- First pinion of a small servo's gear train, on the motor shaft.
- Shaft: 1 mm, standing 1.9 mm out of the motor. Its last 1.2 mm has a flat, 0.85 mm across. The motor's small bearings must not be loaded by a heavy press.
- Drives a wheel with 42 teeth, module 0.15, pressure angle 20 degrees, profile shift -0.4, at 4.05 mm centre distance. Reduction 3.5.
- The wheel's teeth lie 0.85 to 1.30 mm above the motor's face.
- Another gear passes 2.2 mm above that face.
- Up to 6.3 mN m at stall and 25,000 rpm, in grease, both directions.
- 4,000 a year.

A reduction of 3.5 against 42 teeth means 12 teeth, and on so small a pinion the rim round the bore is the weak place. Shifting the teeth out by 0.4 module suits the wheel's shift and lifts the rim from 0.20 to 0.26 mm. That is still too thin for a press fit, so the bore is 1.02 mm, slips on and is bonded. A flat in the bore carries the torque.

At stall the teeth take 6.3 / 0.9 = 7 N, which hardened steel bears easily over the wheel's 0.45 mm face. The pinion is moulded in 16MnCr5 with its D bore and then case-hardened, since our hobs begin at module 0.3 and broaching such a bore would be delicate.

It is 1.2 mm long, as long as the flat, which gives the bond its length and covers the wheel with some to spare at both ends. The tips are 2.15 mm across.

The part in CadQuery (millimetres):

```python
"""Motor pinion. Its lower end lies on z = 0, which is 0.7 mm above the motor's face."""

import math
import cadquery as cq

MOTOR_SHAFT = 1
MOTOR_FLAT, MOTOR_PINION_L, BOND = 0.85, 1.2, 0.02  # the pinion slips onto a flat and is bonded, so no press loads its hub or the motor
MODULE = (0.15, 0.15, 0.2, 0.25, 0.3)
PINION_TEETH = (12, 13, 13, 11, 11)
PRESSURE_ANGLE = (20, 20, 20, 25, 25)
SHIFT = (0.4, 0.4, 0.45, 0.35, 0.4)  # in modules; pinions are shifted out, which leaves a thick rim round the bore
PINION_ADDENDUM, PINION_DEDENDUM = (0.75, 0.75, 0.8, 0.85, 0.85), (1.25, 1.25, 1.25, 1.15, 1.15)  # in modules; stub teeth with tips 0.1 wide
BACKLASH = (0.01, 0.01, 0.01, 0.005, 0.005)  # taken off each tooth; with RUN the output has 0.5 degrees of free play
PIN_A_D = 1
PIN_B_D = 1.5
RUN = 0.01
GEAR_BORE = (MOTOR_SHAFT + BOND, PIN_A_D + RUN, PIN_B_D + RUN, PIN_A_D + RUN, PIN_B_D + RUN)


def polar(radius, angle):
    return radius * math.cos(angle), radius * math.sin(angle)


def toothed(module, teeth, pressure_angle, shift, root, tip, thinning=0):
    """The outline of an involute gear with a tooth on +X; one arc, tangent to both flanks, rounds each root."""
    alpha, gap = math.radians(pressure_angle), math.pi / teeth
    base = module * teeth / 2 * math.cos(alpha)
    half = (module * (math.pi / 2 + 2 * shift * math.tan(alpha)) - thinning) / (module * teeth) + math.tan(alpha) - alpha  # of a tooth, on the base circle

    def flank(roll, side, middle):
        return polar(base * math.hypot(1, roll), middle + side * (half - roll + math.atan(roll)))

    def lowest(roll):
        """The root radius that an arc leaves if it touches the flanks at this roll angle."""
        turn = roll + gap - half
        return base * (1 / math.cos(turn) - math.tan(turn) + roll)

    top = math.sqrt(tip ** 2 - base ** 2) / base
    foot = min((top * k / 1000 for k in range(1000)), key=lambda roll: abs(lowest(roll) - root))
    rolls = [foot + (top - foot) * k / 4 for k in range(5)]
    outline = cq.Workplane("XY")
    for tooth in range(teeth):
        middle = 2 * gap * tooth
        outline = (
            outline
            .spline(
                [flank(roll, -1, middle) for roll in rolls],
                tangents=[polar(1, middle - half + roll) for roll in (foot, top)],
            )
            .threePointArc(polar(tip, middle), flank(top, 1, middle))
            .spline(
                [flank(roll, 1, middle) for roll in reversed(rolls)],
                tangents=[polar(-1, middle + half - roll) for roll in (top, foot)],
            )
            .threePointArc(polar(lowest(foot), middle + gap), flank(foot, -1, middle + 2 * gap))
        )
    return outline.close()


def pinion_radii(mesh):
    """Root and tip."""
    return [MODULE[mesh] * (PINION_TEETH[mesh] / 2 + SHIFT[mesh] + height) for height in (-PINION_DEDENDUM[mesh], PINION_ADDENDUM[mesh])]


def pinion_outline(mesh):
    return toothed(MODULE[mesh], PINION_TEETH[mesh], PRESSURE_ANGLE[mesh], SHIFT[mesh], *pinion_radii(mesh), BACKLASH[mesh])


def flatted(diameter, across):
    """A circle with a flat toward +X."""
    radius = diameter / 2
    flat = across - radius
    half = math.sqrt(radius ** 2 - flat ** 2)
    return cq.Workplane("XY").moveTo(flat, -half).threePointArc((-radius, 0), (flat, half)).close()


pinion = pinion_outline(0).extrude(MOTOR_PINION_L)
pinion = pinion.cut(flatted(GEAR_BORE[0], MOTOR_FLAT + BOND).extrude(MOTOR_PINION_L))

result = pinion
```
